- Carries type, serial number, supply data and warnings of a 230 V door operator. The text needs about 1,000 mm².
- Lies on the painted top of a cast gear case, glued down. Datum: the front edge of that face and its middle line.
- The face is 43 mm wide and free for 36 mm back from the edge. The operator's drive hangs 23 mm above it and reaches 45 mm out in front of the edge.
- Only its first 3 mm are solid. Behind that it is open in four pockets, each 8 mm wide, with 2 mm ribs between them. The outer pockets end 19 mm from the middle line.
- Fitters lean on it: allow for a thumb pressing with 50 N over a pocket.
- Dust, splashed water, some oil.
- 4,000 a year.

The plate has to bridge open pockets, so a printed film would sink in. I use aluminium sheet and make it 40 mm wide, which rests its sides on the solid land 1 mm beyond the outer pockets. With 28 mm of length it offers 1,120 mm² and stays inside the free 36 mm.

The thumb sets the thickness. 50 N in the middle of an 8 mm gap gives 50 x 8 / 4 = 100 Nmm. Spread over a 10 mm strip of 0.8 mm sheet, that is 100 / (10 x 0.8² / 6) = 94 MPa, half of what 5052-H32 bears before it yields. Sheet of 0.5 mm would see 240 MPa and keep a dent.

The outline is laser-cut, so 4,000 a year need no die. The corners have a 2 mm radius, so they neither catch a sleeve nor start to peel.

The plate alone would miss one need: under the drive its warnings are hard to see. From the front one looks in at 27° at most, and at 17° on the rearmost line. So I ask the designer of the drive's front cover for the same text on a printed film of 28 x 40 mm, upright in the smooth field of 36 x 64 mm on each side of that cover. The operator bolts to the door by either side, and with two films one stays in view. The cover's wall is closed there, so a film can't sink in.

The model, in CadQuery, has only the plate; the films belong to the drive's cover:

```python
"""Rating plate. The origin is the middle of its underside, 14 mm behind the front edge of the case's face; y points back."""

import cadquery as cq

PLATE_W, PLATE_L, PLATE_T = 40, 28, 0.8  # rating plate

result = (
    cq.Workplane("XY")
    .rect(PLATE_W, PLATE_L)
    .extrude(PLATE_T)
    .edges("|Z")
    .fillet(2)
)
```
